We need the turning part of a small pan-tilt camera, one per robot and 12 a year. Zero is the pan axis at the spindle's top face.

- Spindle: 28 mm collar, 13 mm bore; three 2.9 mm tapping screws come up on an 18.4 mm circle.
- Fixed base: 100 mm across, 1 mm below zero. Its 3.6 mm stop pin, at radius 44 straight behind the axis, rises to 1.5 mm. Pan is 350°.
- Camera ball: 68 mm, cut to 46 mm wide; its tilt axis is 76 mm up. It turns on two 14 mm journals, whose covers begin 30 mm to each side. A 2.2 mm tapping screw, driven from behind at the axis's height, holds each journal in its arm. A 3.6 mm pin on the right cover reaches the ball 13 mm above the axis.
- Leads: a 5 mm bundle of three separate leads, the thickest 2.5 mm, comes up the pan axis, must be held there, and goes on to the left journal. The plugs are already on, so the leads are laid in from outside.
- Home magnets: two, 3 mm across and 2 mm thick, are glued in. One faces the base at radius 36, 70° to the left of straight ahead; the other faces the ball from the right arm, 16 mm below the tilt axis.

The motors give 0.085 N m in pan and 0.034 N m in tilt. It is indoors and in plain view.

The loads are tiny: at the pan stop 0.085 / 0.044 = 1.9 N. The shape is the difficulty: a hollow drum, two arms and an open way for the leads. Sintered PA12 makes it in one piece without a tool, and it is then sanded and painted.

The drum matches the base at 100 mm and narrows to 92. It ends 37 mm up, 5 mm under the ball. A 12.7 mm spigot centres it in the spindle, and a hub 10 mm high takes the screws.

Under the 4 mm floor, an arc groove 1.9 mm deep receives the stop pin and ends the pan.

The arms are 6.5 mm thick and 47 mm apart, so the ball has 0.5 mm a side. Their eyes are 14.3 mm for the journals.

The leads are tied to a half-round saddle on the hub, which holds them on the axis. A slot in the hub and a window in the floor let them in. From the saddle they go through a port in the top and up a channel 10 mm wide and 4.5 mm deep on the outside of the left arm, whose eye is slotted for them.

The model, in build123d:

```python
"""Camera turret. z is the pan axis and x points ahead; the spindle's top face, the brief's zero, lies at z = 32."""

import math
from build123d import *

WALL = 3  # printed shells
PILOT = {2.2: 1.7, 2.9: 2.3, 3.5: 2.7, 4.2: 3.3}  # pilot hole of each tapping screw
CAMERA_D, CAMERA_BASE_H, TURRET_TOP, TURRET_TOP_D, TILT_Z = 100, 31, 69, 92, 108
CHEEK_D = 46
ARM_IN = 23.5
ARM_OUT = 30
TRUNNION_D = 14
PAN_DRAWN = 20
PAN_RANGE = 175
PAN_BEARING_Z = (10, 24)
SPIGOT_BORE = 13
PAN_COLLAR_D = 28
PAN_CABLE_D = 10
SPINDLE_Z = (PAN_BEARING_Z[0] + 0.8, CAMERA_BASE_H + 1)
STOP_PIN_D, STOP_DEPTH, PAN_STOP_R, TILT_STOP_R = 3.6, 1.9, 44, 13  # a pin in an arc groove ends each axis
CHANNEL_W, CHANNEL_DEPTH, CHANNEL_LEAN, LEAD_SLOT = 10, 4.5, 28, 3.6  # the leads are laid into the left arm from outside
CHANNEL_L = (TILT_Z - TURRET_TOP) / math.cos(math.radians(CHANNEL_LEAN))
TURRET_SEAM_Z = 56
TURRET_WINDOW = (12, 16)
BUNDLE_D = 5
SADDLE_D = 9
SADDLE_BACK = 1
SADDLE_Z = (36, 48)
TIE_Z = 44.5
X, Y, Z = Vector(1, 0, 0), Vector(0, 1, 0), Vector(0, 0, 1)
SIDES = (-1, 1)  # right, left
UP = (Align.CENTER, Align.CENTER, Align.MIN)
CUT = Mode.SUBTRACT


def sin(degrees):
    return math.sin(math.radians(degrees))


def cos(degrees):
    return math.cos(math.radians(degrees))


def at(point, out=Z, across=None):
    """A place whose z axis points along out: for a screw, the seat of its head."""
    return Location(Plane(point, x_dir=across, z_dir=out))


def ring(radius, count, z=0, start=0):
    return [Pos(radius * cos(start + k * 360 / count), radius * sin(start + k * 360 / count), z) for k in range(count)]


def within(frames, places):
    """Each of the places, once in each of the frames."""
    return [frame * place for frame in frames for place in places]


HOME = Location()
FLIP = Rot(180, 0, 0)
GEAR_SCREW_SEATS = within([FLIP], ring(9.2, 3, -3.5))
CHEEK_SCREW_SEATS = [at((-13.5, j * (ARM_IN + ARM_OUT) / 2, 0), -X) for j in SIDES]
PAN_MAGNET = Rot(0, 0, -PAN_DRAWN) * Pos(0, 36, CAMERA_BASE_H + 1)
TILT_MAGNET = at((0, -ARM_IN, -16), -Y)
CHANNEL = at((0, ARM_OUT - CHANNEL_DEPTH / 2, 0), (-sin(CHANNEL_LEAN), 0, -cos(CHANNEL_LEAN)), Y)  # from the tilt axis down the left arm
TIE = at(((SADDLE_D - BUNDLE_D) / 2, 0, TIE_Z), X, Y)  # its tail points to the window in the turret's floor


def block(x0, x1, y0, y1, z0, z1, mode=Mode.ADD):
    with Locations(((x0 + x1) / 2, (y0 + y1) / 2, (z0 + z1) / 2)):
        Box(abs(x1 - x0), abs(y1 - y0), abs(z1 - z0), mode=mode)


def rod(d, z0, z1, places=(HOME,), mode=Mode.ADD):
    """A cylinder from z0 to z1 along the z axis of each place."""
    with Locations(*within(places, [Pos(0, 0, (z0 + z1) / 2)])):
        Cylinder(d / 2, abs(z1 - z0), mode=mode)


def holes(places, d, depth=8):
    """A hole under each place."""
    rod(d, -depth, 1, places, CUT)


def pad(length, width, radius, z0, z1, places=(HOME,), mode=Mode.ADD):
    """A rectangle with round corners, from z0 to z1 along the z axis of each place."""
    with BuildSketch(Plane.XY.offset(z0)) as outline:
        RectangleRounded(length, width, radius)
    for place in places:
        extrude(place * outline.sketch, amount=z1 - z0, dir=Plane(place).z_dir, mode=mode)


def spun(*profile, mode=Mode.ADD):
    """Revolves a profile of (diameter, z) about the z axis."""
    with BuildSketch(Plane.XZ) as section:
        Polygon(*((d / 2, z) for d, z in profile), align=None)
    revolve(section.sketch, Axis.Z, mode=mode)


def stop_groove(place, radius, first, last):
    """An arc groove under a place, in which a stop pin's middle runs from the first angle to the last."""
    beyond = math.degrees(math.asin(STOP_PIN_D / 2 / radius))
    with BuildSketch(Plane(place * Rot(0, 0, first - beyond) * Rot(90, 0, 0))) as section:
        with Locations((radius, 0)):
            Rectangle(STOP_PIN_D + 0.8, 2 * STOP_DEPTH)
    revolve(section.sketch, place.z_axis, last - first + 2 * beyond, mode=CUT)


low = SPINDLE_Z[1]
lean = (CAMERA_D - TURRET_TOP_D) / 2 / (TURRET_TOP - low - 10)
seam = CAMERA_D - 2 * lean * (TURRET_SEAM_Z - low - 6)
with BuildPart() as turret:
    spun((PAN_CABLE_D, low - 3), (SPIGOT_BORE - 1.3, low - 3), (SPIGOT_BORE - 0.3, low - 2.5), (SPIGOT_BORE - 0.3, low),
         (CAMERA_D - 1, low), (CAMERA_D, low + 1), (CAMERA_D, low + 6), (seam, TURRET_SEAM_Z - 0.5), (seam - 1, TURRET_SEAM_Z), (seam, TURRET_SEAM_Z + 0.5),
         (TURRET_TOP_D, TURRET_TOP - 4), (TURRET_TOP_D - 3, TURRET_TOP - 1), (TURRET_TOP_D - 9, TURRET_TOP), (0, TURRET_TOP), (0, TURRET_TOP - WALL),
         (TURRET_TOP_D - 10, TURRET_TOP - WALL), (CAMERA_D - 2 * WALL, low + 4), (PAN_COLLAR_D, low + 4), (PAN_COLLAR_D, low + 10), (PAN_CABLE_D, low + 10))
    for j in SIDES:
        with BuildSketch(Plane.XZ.offset(-j * ARM_IN)):
            with Locations((0, TILT_Z)):
                Circle(CHEEK_D / 2)
            Polygon((-33, TURRET_TOP - 2), (-4, TURRET_TOP - 2), (-4, TILT_Z), (-CHEEK_D / 2 * cos(14), TILT_Z + CHEEK_D / 2 * sin(14)), align=None)
        extrude(amount=ARM_OUT - ARM_IN, dir=j * Y)
    rod(TRUNNION_D + 0.3, -ARM_OUT, ARM_OUT, [at((0, 0, TILT_Z), Y)], CUT)
    # The leads' open way: a slot into the left arm's eye, a channel down its outside, a port in the top, a window in the floor, and a slot into the hub
    block(0, CHEEK_D, ARM_IN, ARM_OUT, TILT_Z - LEAD_SLOT / 2, TILT_Z + LEAD_SLOT / 2, CUT)
    with Locations(Pos(0, 0, TILT_Z) * CHANNEL):
        Box(CHANNEL_DEPTH, CHANNEL_W, CHANNEL_L, align=UP, mode=CUT)
    with Locations((Pos(0, 0, TILT_Z - WALL) * CHANNEL * Pos(0, 0, CHANNEL_L)).position):
        Box(CHANNEL_W + 1, CHANNEL_DEPTH, 4 * WALL, mode=CUT)
    with BuildSketch(Plane.XY.offset(low)):
        SlotCenterPoint((-23, 10), (-27, 0), 22)
        Rectangle(PAN_COLLAR_D, LEAD_SLOT, align=(Align.MAX, Align.CENTER))
    extrude(amount=10, both=True, mode=CUT)
    # A saddle on the hub, open toward the slot, to which the leads are tied on the pan axis
    with BuildSketch(Plane.XY.offset(SADDLE_Z[0])):
        with Locations((TIE.position.X, 0)):
            Circle(SADDLE_D / 2)
        Circle(BUNDLE_D / 2, mode=CUT)
        with Locations((SADDLE_BACK, 0)):
            Rectangle(SADDLE_D, SADDLE_D, align=(Align.MAX, Align.CENTER), mode=CUT)
    extrude(amount=SADDLE_Z[1] - SADDLE_Z[0])
    stop_groove(Pos(0, 0, low) * FLIP, PAN_STOP_R, 180 - PAN_RANGE, 180 + PAN_RANGE)
    rod(STOP_PIN_D + 0.9, ARM_IN, ARM_OUT, [at((0, 0, TILT_Z + TILT_STOP_R), -Y)], CUT)
    pad(*TURRET_WINDOW, 2, -0.8, 2, [at((seam / 2, 0, TURRET_SEAM_Z), (1, 0, lean), Y) * Pos(0, -2, 0)], CUT)
    holes(GEAR_SCREW_SEATS, PILOT[2.9], low + 10)
    cheek_seats = within([Pos(0, 0, TILT_Z)], CHEEK_SCREW_SEATS)
    holes(cheek_seats, PILOT[2.2])
    rod(4.5, 0, CHEEK_D, cheek_seats, CUT)
    rod(3.2, -1, 2, [PAN_MAGNET, Pos(0, 0, TILT_Z) * TILT_MAGNET], CUT)

result = turret.part
```
